Gas leaving the bladed rows of a high-vacuum pump has to be dragged down along a smooth rotor by a fixed ring around it. Taking the base's ledge, on which the ring rests, as zero, the rotor is 104 mm in diameter from -27 to +19 mm, turns clockwise seen from above at 60,000 rpm, grows 0.06 mm on the radius and may swing 0.1 mm in a shock. The ring is centred in a 122 mm bore below the ledge, whose floor is at -31 mm, and stands in a 138 mm housing bore above it; at +20 mm it carries a clamped stack that begins with a 134.6 mm sheet stator, over which a spacer's 135 mm lip reaches down to +18.5 mm, and the gas arrives through a 129.6 mm opening. One is fitted per pump, 1,500 a year.

The ring has two jobs: to pump with a close gap and to pass on the clamping force. It is turned from 6061-T6, with a flange that rests on the ledge and carries the stack.

The bore is 104.8 mm, a gap of 0.4 mm. Growth and a shock together use 0.16 mm of it.

Ten right-handed grooves with a lead of 80 mm are chased into the bore. With the rotor turning clockwise from above, they drive gas downward. Each is 6 mm wide and 3.5 mm deep and leaves 2 mm lands. About 5 mm of wall remains behind them.

At the top the bore opens in a cone to 129.6 mm, which gathers gas from the whole blade row. The grooves run out at both ends, where the lands would taper to feather edges. A 6 mm cutter sunk 1.5 mm deep removes these tips.

The model, in build123d:

```python
"""Outer drag stator."""

from collections import namedtuple
from itertools import accumulate
from build123d import *

BORE_R = 69
SLIP = 0.04
Stage = namedtuple("Stage", "blades angle height thick root collar bore slot vanes vane_angle")
LOWER = Stage(blades=30, angle=20, height=4, thick=0.8, root=46, collar=20, bore=12.25, slot=6, vanes=16, vane_angle=20)
MIDDLE = Stage(blades=28, angle=30, height=6, thick=1, root=38, collar=20, bore=12.5, slot=7, vanes=18, vane_angle=30)
INLET = Stage(blades=24, angle=45, height=10, thick=0.9, root=32, collar=28, bore=20, slot=8, vanes=20, vane_angle=40)
STAGES = [LOWER, LOWER, MIDDLE, MIDDLE, INLET, INLET]
HUB_TOP = 95
STAGE_Z = list(accumulate((s.slot + s.height for s in STAGES), initial=HUB_TOP))
AXIAL_GAP, SPACER_R, SPACER_STEP, SPACER_LIP = 1, 64.8, 67.5, 2
STATOR_Z = [z + AXIAL_GAP for z in STAGE_Z[:-1]]
DRAG_GAP, DRAG_LEAD, DRAG_STARTS, DRAG_WIDTH = 0.4, 80, 10, 6
OUTER_SLEEVE_R = 52
SLEEVE_Z = 49
WELL_R = 61
SPIGOT_TOP = 76
OUTER_LAND = OUTER_SLEEVE_R + DRAG_GAP
OUTER_ROOT = OUTER_LAND + 3.5
DRAG_TOP, DRAG_FOOT = STATOR_Z[0] - SPIGOT_TOP, SLEEVE_Z - SPIGOT_TOP
OUTER_DRAG = [(WELL_R - 0.5, DRAG_FOOT), (WELL_R - SLIP, DRAG_FOOT + 1), (WELL_R - SLIP, 0), (BORE_R - 0.1, 0), (BORE_R - 0.1, DRAG_TOP - SPACER_LIP),
              (SPACER_STEP - 0.1, DRAG_TOP - SPACER_LIP), (SPACER_STEP - 0.1, DRAG_TOP)]
OUTER_DRAG_BORE = [(OUTER_LAND, DRAG_FOOT), (OUTER_LAND, DRAG_TOP - 4), (58, DRAG_TOP - 4), (SPACER_R, DRAG_TOP - 1), (SPACER_R, DRAG_TOP)]
TRIM_D, TRIM_DEEP, TRIM_BACK, TRIM_R = 6, 1.5, 2, (OUTER_LAND + OUTER_ROOT) / 2
LAND_RISE = OUTER_DRAG_BORE[1][1] - DRAG_FOOT + DRAG_LEAD / DRAG_STARTS - DRAG_WIDTH
TRIMS = [(DRAG_FOOT, TRIM_BACK), (OUTER_DRAG_BORE[1][1], 360 * LAND_RISE / DRAG_LEAD - TRIM_BACK)]


def outline(corners):
    """The face inside these corners."""
    with BuildSketch() as sketch:
        with BuildLine():
            Polyline([c[:2] for c in corners], close=True)
        make_face()
        for x, y, radius in (c for c in corners if len(c) == 3):
            fillet(sketch.vertices().sort_by_distance((x, y, 0))[0], radius)
    return sketch.face()


def section(outside, inside=0):
    """Half the section of a turned piece; inside is a profile or the radius of a plain bore."""
    if not isinstance(inside, list):
        inside = [(inside, outside[0][1]), (inside, outside[-1][1])]
    return Plane.XZ * outline([*outside, *inside[::-1]])


def groove(root, low, width, mouth):
    return section([(mouth, low), (mouth, low + width)], root)


def helical_groove(root, mouth, low, high, left=False):
    """One start of a drag stage, running out at both ends."""
    start = low - DRAG_LEAD / DRAG_STARTS
    with BuildPart() as part:
        with BuildLine():
            Helix(DRAG_LEAD, high - start + 1, root, center=(0, 0, start), lefthand=left)
        sweep(groove(root, start, DRAG_WIDTH, mouth), is_frenet=True)
    return part.part


channel = helical_groove(OUTER_ROOT, OUTER_LAND - 1, DRAG_FOOT, DRAG_TOP)
with BuildPart() as part:
    revolve(section(OUTER_DRAG, OUTER_DRAG_BORE))
    with PolarLocations(0, DRAG_STARTS):
        add(channel, mode=Mode.SUBTRACT)
    for z, start in TRIMS:
        with Locations((0, 0, z)), PolarLocations(TRIM_R, DRAG_STARTS, start):
            Cylinder(TRIM_D / 2, 2 * TRIM_DEEP, mode=Mode.SUBTRACT)

result = part.part
```
